- Ring that carries the magnets of a small motor's rotor and closes their magnetic circuit.
- Inside: the customer's 42 h7 shaft, to which the ring is bonded. The bore is to be H8.
- Outside: 20 magnets at 18° pitch, each 20 mm long and 1.55 mm thick at the crown, on a 0.15 mm adhesive film. The crowns must lie on 48.8 mm diameter.
- Each pole sends 0.052 mWb through the ring, half to each side, mostly over the middle 10.5 mm of its length.
- Torque 1.65 N m at peak; speed 3,500 rpm.
- Stored in ordinary damp air before fitting, then dry and greasy.
- 6,000 a year.

The diameters follow from the neighbours: 48.8 - 2 × (1.55 + 0.15) = 45.4 mm outside, and 42.02 mm inside, the middle of H8. That leaves a 1.69 mm wall, which has to carry flux, so the steel must be magnetic. It must also keep a clean surface for bonding through storage. 430 stainless does both.

Half a pole's flux over the core's length gives 0.026 mWb / (1.69 × 10.5 mm²) = 1.5 T, about where 430 saturates. The ring's ends beyond the core relieve it a little. I accept this, as neither diameter can move.

Strength is no concern: 1.65 N m at 21 mm radius is 79 N, or 0.03 MPa in the shaft bond.

It is turned from tube, 20 mm long to support the magnets from end to end. Chamfers are 0.3 mm in the bore, to lead in the shaft, and 0.2 mm outside.

The part in build123d (millimetres):

```python
"""Rotor sleeve."""

from build123d import *

ROTOR_BORE = 42.02                  # 42 H8 for the customer's shaft, in the middle of its tolerance
SLEEVE_D, SLEEVE_EDGE, SLEEVE_BREAK = 45.4, 0.3, 0.2
ROTOR_L = 20

with BuildPart() as sleeve:
    with BuildSketch():
        Circle(SLEEVE_D / 2)
        Circle(ROTOR_BORE / 2, mode=Mode.SUBTRACT)
    extrude(amount=ROTOR_L / 2, both=True)
    chamfer(sleeve.edges().filter_by(GeomType.CIRCLE).group_by(SortBy.RADIUS)[0], SLEEVE_EDGE)
    chamfer(sleeve.edges().filter_by(GeomType.CIRCLE).group_by(SortBy.RADIUS)[-1], SLEEVE_BREAK)

result = sleeve.part
```
